- Forms the sides and roof of the housing round a saw's upper band wheel, and stiffens it.
- Datum: the wheel's axis. The wheel is 468 mm over its flange and can rise 7 mm if the band breaks.
- The floor plate's underside is 263 mm below the axis. The side that carries the door hinges is 434.8 mm from the axis, the side that carries the blade-guide clamp 275.3 mm.
- Depth from rear face to door edge: 194 mm. Back plate and floor are welded inside. The door will follow this part's outline.
- On the roof sits a dust duct, centred 236.8 mm toward the hinge side and 79 mm behind the door edge. Its grille is 116 mm (front to back) x 122 mm. Four M5 weld nuts, pilot hole 7 mm, sit at ±40 and ±80 mm.
- The wheel pulls down with 1,600 N.
- Wet bone dust; 200 a year.

A deep wall round the edge of a flat back plate is what stiffens the housing against the wheel's pull. I make it from one strip of 3.42 mm mild steel, 194 mm wide, with four 45-degree bends. That leaves no seam in the roof, and the open bottom is closed by the floor plate.

The rim is 510 mm high. Its roof is 506.6 − 263 = 243.6 mm above the axis on the inside, against a wheel radius of 234 mm. That leaves 9.6 mm, and 2.6 mm when the wheel rises. The top corners are cut off by 105 mm, where a round wheel leaves the space empty.

The roof window is 120 x 130 mm, so it clears the duct's grille by 2 and 4 mm a side. It is laser cut, as are the outline and the blank's ends. The nut holes are 7 mm. The rim is welded into the frame and powder coated with it.

CAD program (FreeCAD, mm):

```python
"""Head rim. z = 0 is the floor plate's underside; the wheel's axis runs along x at y = 375.25, z = 263.
The door edge is at x = -41, and y grows toward the hinge side."""

import math

import FreeCAD as App
import Part
from FreeCAD import Vector

T_BODY = 3.42
BEND_R = 3.5
WELD_NUT_HOLE = 7
HEAD_X, HEAD_Y, HEAD_Z, HEAD_CHAMFER = (-235, -41), (100, 810), (1236, 1746), 105
DUCT_X = -120
DUCT_Y = 612
DUCT_WINDOW, DUCT_SCREWS = (120, 130), [(x, y) for x in (-40, 40) for y in (-80, 80)]


def head_corners(bottom, top, inset=0):
    """The head's outline, with its sides, slopes and top moved in by the inset."""
    left, right = HEAD_Y[0] + inset, HEAD_Y[1] - inset
    top, c = top - inset, HEAD_CHAMFER - (2 - math.sqrt(2)) * inset
    return [(right, bottom), (right, top - c), (right - c, top), (left + c, top), (left, top - c), (left, bottom)]


def head_block(corners, radius):
    """A solid across the head's depth, rounded at the bends."""
    points = [Vector(HEAD_X[0], y, z) for y, z in corners]
    outline = Part.makePolygon(points + points[:1])
    block = Part.Face(outline).extrude(Vector(HEAD_X[1] - HEAD_X[0], 0, 0))
    bottom = min(z for y, z in corners)
    bends = [e for e in block.Edges if e.BoundBox.XLength > 1 and e.CenterOfMass.z > bottom + 1]
    return block.makeFillet(radius, bends)


height = HEAD_Z[1] - HEAD_Z[0]
rim = head_block(head_corners(0, height), BEND_R + T_BODY).cut(
    head_block(head_corners(0, height, T_BODY), BEND_R)
)

window = Part.makeBox(
    *DUCT_WINDOW,
    2 * T_BODY,
    Vector(DUCT_X - DUCT_WINDOW[0] / 2, DUCT_Y - DUCT_WINDOW[1] / 2, height - T_BODY),
)
rim = rim.cut(window.makeFillet(5, [e for e in window.Edges if e.BoundBox.ZLength > 1]))
for x, y in DUCT_SCREWS:
    start = Vector(DUCT_X + x, DUCT_Y + y, height - 2 * T_BODY)
    rim = rim.cut(Part.makeCylinder(WELD_NUT_HOLE / 2, 3 * T_BODY, start))

result = rim
Part.show(result)
```
